This piece joins a servomotor to a planetary gearbox and closes the grease room. Distances run forward from the motor's face.

- Motor: 39.94 x 2.5 mm pilot, four M5 screws from the rear on a 63 mm circle at 45 degrees; 2.8 Nm at peak.
- Sun gear: 26 mm hub from 3 to 13 mm. Its clamp screw, 8.5 mm to the right of the axis as seen from the gearbox, at 8 mm, is tightened from above through a hole with an M8 x 1 plug.
- Seal 35 x 7 mm from 15 mm; bearing 26 x 5 mm from 23.5 mm, with 0.3 mm of float and a snap ring.
- Planet pins: turn within radius 23 mm, from 38.75 mm on.
- Ring gear: 75.98 mm outside, from 40 mm; four M4 screws from the rear at 0 and every 90 degrees, each with a 7.2 x 4.1 x 1 mm bonded seal under its head, and a 3 mm dowel at 45 degrees, on radius 34 mm.
- Gear housing: face at 42 mm, with an O-ring of 76 mm bore.

600 a year.

The motor pilot, seal, bearing and ring gear need one axis, so all are bored in one 6061-T6 slug, turned from both sides.

The motor end is a 58 mm square, 15 mm thick, which gives the M5 screws thread and the access hole room. Ahead of it the body narrows to 46 mm, with 5.5 mm of wall round the seal. It then widens to 54 mm round the pins' 48 mm pocket. The ring gear's M4 heads, 7 mm wide, pass the square's flats with 1.5 mm to spare, so they can be driven straight from the rear.

The 90 mm disc has a 76 mm recess that centres the ring gear, on a web 4 mm thick. The disc ends at 41.8 mm, 0.2 mm short of the gear housing, so the screws clamp the ring and not the rims. The O-ring seals this gap. The M4 screws stand inside it, so the bonded seals under their heads close the screw holes. The bearing bore has a lip behind and a 26.8 mm groove in front for the snap ring.

CAD program (build123d, mm):

```python
"""Adapter."""

import math
from build123d import *

CLEAR = {2.5: 2.9, 3: 3.4, 4: 4.5, 5: 5.5, 6: 6.6}
DOWEL_D = 3
DOWEL_SLIP = 3.04
FRAME = 58
MOTOR_PCD, MOTOR_PILOT_D, MOTOR_PILOT_L = 63, 40, 2.5  # flange of the 58 frame
CORNER_R = 8
SHIELD_L = 13
HOUSING_L = 129
FLANGE_T = 8
GEAR_BODY_D = 90
GEAR_BODY_T = 6
ADAPTER_L, ADAPTER_FLANGE_T, NECK_D, BELL_D, BELL_L, JOINT_GAP = 42, 15, 46, 54, 8, 0.2
ACCESS_D = 8
MODULE = 0.8
SUN_TEETH = 18
PLANET_TEETH = 27
PLANET_R = MODULE * (SUN_TEETH + PLANET_TEETH) / 2
RING_D = 76
RING_W = 12
RING_PROUD = 2
RING_PCD = 68
RING_DOWEL_L = 20
RING_DOWEL_IN = 6
PIN_HEAD_D = 10
SUN_BEARING, SUN_FLOAT = (17, 26, 5), 0.3  # 6803; it floats, as the motor's shaft locates the sun
SNAP_SLOT = 1.3
ADAPTER_GROOVE = 26.8
SUN_SEAL = (22, 35)
SEAL_W = 7
SUN_HUB_D = 26
SUN_HUB_L = 10
PINCH_X = 8.5
Y_FRONT = SHIELD_L + HOUSING_L
Y_FACE = Y_FRONT + FLANGE_T
Y_SUN = Y_FACE + MOTOR_PILOT_L + 0.5
Y_SUN_SEAL = Y_SUN + SUN_HUB_L + 2
Y_SUN_BEARING = Y_SUN_SEAL + SEAL_W + 1.5


def turn_xy(point, angle):
    c, s = math.cos(math.radians(angle)), math.sin(math.radians(angle))
    return (c * point[0] - s * point[1], s * point[0] + c * point[1], *point[2:])


def polar(radius, angle):
    return turn_xy((radius, 0), angle)


def around(point, count, first=0):
    return [turn_xy(point, first + k * 360 / count) for k in range(count)]


MOTOR_HOLES = around((MOTOR_PCD / 2, 0), 4, 45)
RING_HOLES = around((RING_PCD / 2, 0), 4)
RING_DOWEL = polar(RING_PCD / 2, 45)


def chamfered(corners):
    """The points (radius, z) of a turned section, with its chamfers cut."""
    plain = [Vector(c[0] / 2, c[1]) for c in corners]
    points = []
    for k, (corner, here) in enumerate(zip(corners, plain)):
        ends = [here + (plain[n % len(plain)] - here).normalized() * corner[2] for n in (k - 1, k + 1)] if corner[2:] else [here]
        points += [(p.X, p.Y) for p in ends]
    return points


def half_section(corners):
    with BuildSketch(Plane.XZ) as sketch:
        Polygon(*chamfered(corners), align=None)
    return sketch.sketch


def on_face(points, z, up=True):
    """Places for holes in the face at z that looks to the output (up) or to the rear."""
    return [Location((x, y, z), (0 if up else 180, 0, 0)) for x, y in points]


BLANK_D = 76  # the round that the square flanges are cut from
ADAPTER_DISC, ADAPTER_END, ADAPTER_FLOOR = ADAPTER_L - GEAR_BODY_T, ADAPTER_L - JOINT_GAP, ADAPTER_L - RING_PROUD
ADAPTER_LIP, ADAPTER_STOP, ADAPTER_SNAP = Y_SUN_SEAL + SEAL_W - Y_FACE, Y_SUN_BEARING - SUN_FLOAT - Y_FACE, Y_SUN_BEARING + SUN_BEARING[2] - Y_FACE
PIN_ROOM, HUB_ROOM, LIP_BORE = 2 * PLANET_R + PIN_HEAD_D + 2, SUN_HUB_D + 11, SUN_BEARING[1] - 2
NECK_END, PIN_ROOM_FROM = ADAPTER_DISC - BELL_L, ADAPTER_SNAP + SNAP_SLOT + 2
ADAPTER_DOWEL = RING_DOWEL_L - RING_DOWEL_IN - RING_W + 0.3
ADAPTER = [
    (BLANK_D, 0), (BLANK_D, ADAPTER_FLANGE_T), (NECK_D, ADAPTER_FLANGE_T), (NECK_D, NECK_END), (BELL_D, NECK_END), (BELL_D, ADAPTER_DISC),
    (GEAR_BODY_D, ADAPTER_DISC, 0.5), (GEAR_BODY_D, ADAPTER_END, 0.5), (RING_D, ADAPTER_END, 0.3), (RING_D, ADAPTER_FLOOR), (PIN_ROOM, ADAPTER_FLOOR, 0.5), (PIN_ROOM, PIN_ROOM_FROM),
    (SUN_BEARING[1], PIN_ROOM_FROM, 0.5), (SUN_BEARING[1], ADAPTER_SNAP + SNAP_SLOT), (ADAPTER_GROOVE, ADAPTER_SNAP + SNAP_SLOT), (ADAPTER_GROOVE, ADAPTER_SNAP),
    (SUN_BEARING[1], ADAPTER_SNAP), (SUN_BEARING[1], ADAPTER_STOP), (LIP_BORE, ADAPTER_STOP), (LIP_BORE, ADAPTER_LIP),
    (SUN_SEAL[1], ADAPTER_LIP), (SUN_SEAL[1], ADAPTER_LIP - SEAL_W - 1, 0.8), (HUB_ROOM, ADAPTER_LIP - SEAL_W - 1), (HUB_ROOM, MOTOR_PILOT_L + 0.5),
    (MOTOR_PILOT_D, MOTOR_PILOT_L + 0.5), (MOTOR_PILOT_D, 0, 0.5),
]
ACCESS = (PINCH_X, FRAME / 2, Y_SUN + SUN_HUB_L / 2 - Y_FACE)
ACCESS_DEPTH = FRAME / 2 - math.sqrt((HUB_ROOM / 2) ** 2 - (PINCH_X + ACCESS_D / 2) ** 2)

with BuildPart() as part:
    revolve(half_section(ADAPTER), Axis.Z)
    with BuildSketch():  # square motor flange
        Circle(GEAR_BODY_D / 2)
        RectangleRounded(FRAME, FRAME, CORNER_R, mode=Mode.SUBTRACT)
    extrude(amount=ADAPTER_FLANGE_T, mode=Mode.SUBTRACT)
    with Locations(*on_face(MOTOR_HOLES, 0, False)):
        Hole(5 / 2, ADAPTER_FLANGE_T)
    with Locations(*on_face(RING_HOLES, ADAPTER_FLOOR)):
        Hole(CLEAR[4] / 2, GEAR_BODY_T)
    with Locations(*on_face([RING_DOWEL], ADAPTER_FLOOR)):
        Hole(DOWEL_SLIP / 2, ADAPTER_DOWEL)
        Hole(DOWEL_D / 2 - 0.05, ADAPTER_DOWEL + 0.6)
    with Locations(Location(ACCESS, (-90, 0, 0))):
        Hole(ACCESS_D / 2, ACCESS_DEPTH)

result = part.part
```
